A pressure regulator's knob is pulled up 3 mm to unlock it and pushed down to lock it. Design the piece that ends this travel, keeps the knob on, and carries the rubber ring that holds either position.

Measure down from the top of the locked knob; the new piece should end flush there. The adjusting screw, which doesn't rise, ends in a flat face at 1.5 mm with an M5 hole 7.5 mm deep. The knob has a well of 22.5 mm diameter with its floor at 7 mm. In the well stands a hub of 14.6 mm diameter, whose top is at 4.5 mm.

The ring is an O-ring, 19.5 × 1.5 mm, centred at 1.8 mm. A bead in the well narrows it to 22.1 mm and passes the ring halfway through the lift.

Loads are a hand's pull and the ring's friction, at 0 to 50 °C with oil about. We need 50,000 a year.

A hand's pull is a light load, so one acetal moulding can be cap, stud and ring carrier together, with the M5 thread formed in the tool.

The disc is 1.5 mm thick and rests on the screw's end face. The knob's hub meets its underside after exactly 3 mm. A skirt reaches 3.6 mm down around the hub and carries the O-ring's groove, 19.5 mm at the bottom. With the knob raised, the skirt still clears the well's floor.

The ring just touches the 22.5 mm well, so it is squeezed only as the bead passes, by 0.2 mm. The cap's 21.9 mm diameter clears that bead by 0.1 mm all round.

The stud is 6 mm long and cored 1.8 mm wide, which keeps its wall close to the disc's thickness and avoids sinking. Flush in its well the cap can't be gripped by fingers, so two 1.6 mm holes, 12 mm apart, take a pin spanner.

The model, in build123d:

```python
"""Stop cap."""

from build123d import *

CAP_THREAD = (5, 0.8)
CAP_D = 21.9
CAP_T = 1.5
CAP_RIM = 3.6
CAP_GROOVE = 19.5


def profile(points, plane=Plane.XZ):
    """A closed outline; a third number rounds that corner."""
    with BuildSketch(plane) as sketch:
        Polygon(*[p[:2] for p in points], align=None)
        for x, y, radius in (p for p in points if len(p) == 3):
            fillet(sketch.vertices().sort_by_distance((x, y, 0))[0], radius)
    return sketch.sketch


def band(r0, r1, z0, z1):
    return profile([(r0, z0), (r1, z0), (r1, z1), (r0, z1)])


DOWN = (Align.CENTER, Align.CENTER, Align.MAX)

# Keeps the knob on and carries its detent ring
r, stud = CAP_D / 2, CAP_THREAD[0] / 2
with BuildPart() as cap:
    revolve(profile([(0, 0), (r, 0), (r, -CAP_RIM), (8.3, -CAP_RIM), (8.2, -CAP_T), (stud, -CAP_T), (stud, -CAP_T - 5.5), (stud - 0.5, -CAP_T - 6),
                     (0.9, -CAP_T - 6), (0.8, -CAP_T - 0.5), (0, -CAP_T - 0.5)]))
    revolve(band(CAP_GROOVE / 2, r, -CAP_RIM + 0.85, -0.85), mode=Mode.SUBTRACT)
    # Holes for a pin spanner
    with PolarLocations(6, 2):
        Cylinder(0.8, CAP_T, align=DOWN, mode=Mode.SUBTRACT)

result = cap.part
```
